We need 2,000 a year of a housing wall that also serves as an earth conductor. Measure from the centre of its inner face. A flat earth bar, 110 mm high and 2 mm thick, lies against that face and must make good electrical contact with it. The bar brings four M6 studs on the centreline, 120 and 360 mm either side of mid-length, which take conical washers of 14 mm diameter and nuts on the outside.

Rails above and below, 116 mm apart, are joined to the wall 20.75 mm outside the inner face, level with the studs. These joints must keep out dust and splashes. End seals bear on the wall's ends, 412.5 mm from the middle, on a line 2.5 mm outside the inner face. Outward there's 34 mm of room. During a short circuit the busbars push the wall outward with 26 N per mm of length. It also carries off their heat.

Contact comes first: the inner face is flat, and is masked from the powder coat so that the earth bar lies on bare aluminium. The section is extruded in 6063-T6, with a 4 mm web and 3 mm flanges turned outward onto the rails.

26 N/mm over the bar's height bends the web to about 141 MPa on its 113 mm span, against a proof stress of 170. The four 6.6 mm stud holes lie at mid-height, where bending is greatest. They take only 3% of the length, but their edges see more, so a short-circuit test must confirm the web.

Fine ribs cover the outside except for a plain land about 18 mm wide along the middle, which gives the 14 mm washers a flat seat. Each flange has a sealant groove 2.5 mm from the inner face, ending under the end seals, and four 6.6 mm holes to join it to its rail.

The model, in CadQuery:

```python
"""Earth channel."""

import cadquery as cq

HEIGHT = 294
LENGTH = 830
WALL = 3
ROOT_R = 0.8
WEB = 4  # of the channels
FLANGE_X = 44  # edge of the side flanges, from the middle
RIB_PITCH, RIB_R, RIB_H, RIB_COUNT = 2.5, 0.8, 0.5, 43
LAND = 18  # strip without ribs under the earth channel's washers
SEAM_X, SEAM_R = 2.5, 1  # sealant groove along each flange, from the web's inner face
END_GAP = 2.5  # channels and middle rails stop short of the side plates, to take the mouth seals
BLOCK_H = 25
BAR_T = 4
EARTH_T = 2
FILM = 0.5  # two layers of 0.25
LINER_T = 0.5
SCREW_HOLE = 6.6
RIVET_HOLE = 6.6
RIVET_X, RIVET_PITCH, RIVET_COUNT = 32, 240, 4
POLES = ["L1", "L2", "L3", "N"]
WRAPPED_T = BAR_T + 2 * FILM
STACK = LINER_T + len(POLES) * WRAPPED_T + EARTH_T
WEB_X = STACK / 2
BODY_L = LENGTH - 2 * END_GAP
COVER_BACK = BLOCK_H + WALL  # the face that the side flanges lie on
CHANNEL_H = HEIGHT / 2 - WALL - COVER_BACK
RIB_Z = [(i - (RIB_COUNT - 1) / 2) * RIB_PITCH for i in range(RIB_COUNT)]
RIVET_Y = [(i - (RIVET_COUNT - 1) / 2) * RIVET_PITCH for i in range(RIVET_COUNT)]
CHANNEL_RIVETS = [(RIVET_X - WEB_X, y) for y in RIVET_Y]
STUD_Y = RIVET_Y  # the earth studs stand level with the rivets


def channel_profile(rib_heights, length):
    """A ribbed web, its inner face on x = 0, with two flanges that are grooved for sealant."""
    tip_x = FLANGE_X - WEB_X
    outer_z = CHANNEL_H / 2
    inner_z = outer_z - WALL
    ribs = (
        cq.Workplane("XZ")
        .pushPoints([(WEB + RIB_H - RIB_R, z) for z in rib_heights])
        .circle(RIB_R)
        .extrude(length / 2, both=True)
    )
    seams = (
        cq.Workplane("XZ")
        .pushPoints([(SEAM_X, -outer_z), (SEAM_X, outer_z)])
        .circle(SEAM_R)
        .extrude(length / 2, both=True)
    )
    # Both the flange roots and the feet of the ribs lie on the web's face
    roots = cq.selectors.BoxSelector((WEB - 0.1, -1, -outer_z), (WEB + 0.1, 1, outer_z))
    return (
        cq.Workplane("XZ")
        .polyline([
            (0, -outer_z),
            (tip_x, -outer_z),
            (tip_x, -inner_z),
            (WEB, -inner_z),
            (WEB, inner_z),
            (tip_x, inner_z),
            (tip_x, outer_z),
            (0, outer_z),
        ])
        .close()
        .extrude(length / 2, both=True)
        .union(ribs)
        .edges("|Y")
        .edges(roots)
        .fillet(ROOT_R)
        .cut(seams)
    )


rivet_holes = (
    cq.Workplane("XY")
    .pushPoints(CHANNEL_RIVETS)
    .circle(RIVET_HOLE / 2)
    .extrude(CHANNEL_H, both=True)
)
stud_holes = (
    cq.Workplane("YZ")
    .pushPoints([(y, 0) for y in STUD_Y])
    .circle(SCREW_HOLE / 2)
    .extrude(2 * WEB, both=True)
)

# Flat inside, where the earth bar is bolted on
channel = (
    channel_profile([z for z in RIB_Z if abs(z) > LAND / 2], BODY_L)
    .cut(rivet_holes)
    .cut(stud_holes)
)

result = channel
```
